Please design the floor of a bench-top scanning machine. Everything stands on it: about 50 kg of machine and up to 30 kg of sample.

Datum is the middle of its top face, x to the right, y to the rear, in mm.
- Levelling feet with M12 studs: (±190, ±290).
- Table posts, 25 across: x ±150, y -275, 0 and 275.
- Two solid rail risers, 40 wide and 60 high: x ±233, y -100 to 320. They must lie parallel; the left one is the master.
- Screw bearing blocks, held by M6 screws from above: x ±22, y -71.5, 232 and 266.
- Bellows stands: x ±243.5, y ±326.
- A sheet cover, 630 x 760 outside, stands on top with inward flanges.

Power supply, drivers, circuit board, stop relay, terminal strip, five cable clips and four earth lugs also screw down from above. Posts, stands and cover are fastened from below, and no head may stand proud there. Dry room; 40 a year.

The plate has to give many parts one flat seat, so I take stress-relieved 6061, faced on both sides and outlined on a router. It measures 627 x 757 mm, which leaves 1.5 mm inside the cover's outline on every side.

Thickness is 8 mm. That gives an M6 screw eight turns of thread, and it takes a countersunk M6 head from below. Bare plate would still be soft: 300 N midway between feet 580 mm apart sags it 0.66 mm. The two 60 mm risers act as ribs along most of that span.

An M12 foot stud needs more thread than 8 mm, so each foot gets an 18 mm hole for a pressed, threaded bush.

The plate has dowel holes for the left riser only, 390 mm apart. The right riser is held by screws alone and is set parallel to it. Threads for the electrics run right through, which keeps tapping simple.

The model, in build123d:

```python
"""Floor plate. z = 0 is its underside; the top face, the brief's datum, lies at z = 8."""

import math
from build123d import *

UP = (0, 0, 1)
DOWN = (0, 0, -1)
SIDES = (-1, 1)
PITCH = {3: 0.5, 4: 0.7, 5: 0.8, 6: 1, 12: 1.75}
TAP_DRILL = {3: 2.5, 4: 3.3, 5: 4.2, 6: 5, 12: 10.2}
CLEARANCE = {3: 3.4, 4: 4.5, 5: 5.5, 6: 6.6}
LEAD_IN = 0.5  # chamfer at the mouth of a seat
DOWEL_D, DOWEL_L = 4, 12  # ISO 2338 m6, pressed into H7 holes of one piece; half in each and captive between their shoulders
BASE_W = 630
BASE_D = 760
BUSH_D = 18
FEET = [(sx * 190, sy * 290) for sx in SIDES for sy in SIDES]
FLOOR_T, FLOOR_INSET = 8, 1.5
SHELL_SCREW_IN, REAR_RETURN_W = 11, 180
SHELL_SCREWS = [(s * (BASE_W / 2 - SHELL_SCREW_IN), y) for s in SIDES for y in (-350, -120, 120, 350)] + [(s * (REAR_RETURN_W / 2 - SHELL_SCREW_IN), BASE_D / 2 - SHELL_SCREW_IN) for s in SIDES]
SLOT_X = 243.5
GUIDE_L = 660
STAND_T = 8
STAND_SCREW = 11
STAND_Y = (GUIDE_L - STAND_T) / 2
POSTS = [(sx * 150, y) for sx in SIDES for y in (-275, 0, 275)]
TRAVEL = 208
GANTRY_BACK = 3  # left to the rear buffer
BUFFER_PROUD = 1
COLUMN_X = 233
RISER_Y = 110
RISER_SCREWS = (-150, -30, 30, 150)
RISER_DOWELS = (-195, 195)
GANTRY_NUT_L = 40
GANTRY_FLANGE = 10
SUPPORT_L = 25
MOUNT_L = 70
SUPPORT_SCREW = 22
MOUNT_SCREW_YS = (18, 52)
GANTRY_RETAINER_L = 13
MOUNT_Y = 284  # the motor's face: at the rear, where its magnet and iron are far from the scan area
SHOULDER_Y = MOUNT_Y - MOUNT_L
HOUSING_Y = SHOULDER_Y - GANTRY_RETAINER_L - BUFFER_PROUD - GANTRY_BACK - GANTRY_FLANGE - GANTRY_NUT_L / 2
SUPPORT_Y = HOUSING_Y - GANTRY_NUT_L / 2 + GANTRY_BACK - TRAVEL - BUFFER_PROUD  # back of the front bearing block
SUPPLY_AT, RELAY_AT, TERMINALS_AT, EARTH_STUDS = (115, 125), (105, -290), (100, -210), [(80, 340), (80, 300), (80, 320), (150, -355)]
SUPPLY_RIM = 12
CLIP_SCREW = 10
MAINS_LANE = 204
PROBE_LANE = -197
CLIPS = [(MAINS_LANE, y) for y in (-220, -20, 180)] + [(PROBE_LANE, y) for y in (-30, 170)]
DRIVERS_AT = [(x, -290) for x in (-100, -55, -10, 35)]
DRIVER_SCREW = 56
RELAY_SCREW = 22
STRIP_FIXING = 20
BOARD_AT = (-120, -110)
BOARD_W = 120
BOARD_D = 80
BOARD_HOLES = [(sx * (BOARD_W / 2 - 5), sy * (BOARD_D / 2 - 5)) for sx in (-1, 0, 1) for sy in SIDES]
SUPPLY_L = 215  # length
SUPPLY_W = 115  # width
HIGH = (Align.CENTER, Align.CENTER, Align.MAX)


def facing(point, way, x_dir=None):
    """A place whose z points along way."""
    return Plane(origin=tuple(point), x_dir=x_dir or ((0, 1, 0) if abs(tuple(way)[0]) > 0.9 else (1, 0, 0)), z_dir=tuple(way)).location


def drilled(d, way, points, depth):
    """Holes from a face that looks along way."""
    with Locations(*[facing(p, way) for p in points]):
        Cylinder(d / 2, depth, align=HIGH, mode=Mode.SUBTRACT)


def coned(d, way, points, depth):
    """A 90 degree cone, d across at the face."""
    with Locations(*[facing(p, way) for p in points]):
        Cone(d / 2 - depth, d / 2, depth, align=HIGH, mode=Mode.SUBTRACT)


def seat(d, way, points, depth):
    """A bore with its lead-in."""
    drilled(d, way, points, depth)
    coned(d + 2 * LEAD_IN, way, points, LEAD_IN)


def tapped(size, way, points, depth, blind=True):
    drilled(size, way, points, depth)
    if blind:
        drilled(TAP_DRILL[size], way, points, depth + 3 * PITCH[size])


def countersunk(size, way, points, depth):
    """For ISO 10642."""
    drilled(CLEARANCE[size], way, points, depth)
    coned(2.24 * size + 0.1, way, points, (2.24 * size + 0.1 - CLEARANCE[size]) / 2)


RISER_BOLTS = [(s * COLUMN_X, RISER_Y + y) for s in SIDES for y in RISER_SCREWS]
RISER_PINS = [(-COLUMN_X, RISER_Y + y) for y in RISER_DOWELS]  # the left riser is the master; the right one is clocked parallel to it
DRIVER_BOLTS = [(x, y + s * DRIVER_SCREW) for x, y in DRIVERS_AT for s in SIDES]
RELAY_BOLTS = [(RELAY_AT[0] + s * RELAY_SCREW, RELAY_AT[1]) for s in SIDES]
TERMINAL_BOLTS = [(TERMINALS_AT[0] + s * STRIP_FIXING, TERMINALS_AT[1]) for s in SIDES]
STANDOFFS = [(BOARD_AT[0] + x, BOARD_AT[1] + y) for x, y in BOARD_HOLES]
MOUNT_BOLTS = [(s * SUPPORT_SCREW, MOUNT_Y - y) for s in SIDES for y in MOUNT_SCREW_YS]
SUPPORT_BOLTS = [(s * SUPPORT_SCREW, SUPPORT_Y - SUPPORT_L / 2) for s in SIDES]
STAND_BOLTS = [(sx * SLOT_X + s * STAND_SCREW, sy * STAND_Y) for sx in SIDES for sy in SIDES for s in SIDES]
SUPPLY_RIM_HOLES = [((SUPPLY_W + SUPPLY_RIM) / 2, s * 80) for s in SIDES] + [((SUPPLY_RIM - SUPPLY_W) / 2, (SUPPLY_L + SUPPLY_RIM) / 2)]
SUPPLY_BOLTS = [(SUPPLY_AT[0] + x, SUPPLY_AT[1] + y) for x, y in SUPPLY_RIM_HOLES]
CLIP_BOLTS = [(x - math.copysign(CLIP_SCREW, x), y) for x, y in CLIPS]

def top(points):
    return [(x, y, FLOOR_T) for x, y in points]

def under(points):
    return [(x, y, 0) for x, y in points]

with BuildPart() as plate:
    with BuildSketch():
        RectangleRounded(BASE_W - 2 * FLOOR_INSET, BASE_D - 2 * FLOOR_INSET, 3)
    extrude(amount=FLOOR_T)
    seat(BUSH_D, DOWN, under(FEET), FLOOR_T)
    tapped(6, UP, top([*RISER_BOLTS, *MOUNT_BOLTS, *SUPPORT_BOLTS]), FLOOR_T, blind=False)
    seat(DOWEL_D, UP, top(RISER_PINS), DOWEL_L / 2 + 0.2)
    tapped(4, UP, top([*DRIVER_BOLTS, *RELAY_BOLTS, *SUPPLY_BOLTS, *CLIP_BOLTS, *EARTH_STUDS]), FLOOR_T, blind=False)
    tapped(3, UP, top([*STANDOFFS, *TERMINAL_BOLTS]), FLOOR_T, blind=False)
    countersunk(6, DOWN, under(POSTS), FLOOR_T)
    countersunk(4, DOWN, under([*SHELL_SCREWS, *STAND_BOLTS]), FLOOR_T)

result = plate.part
```
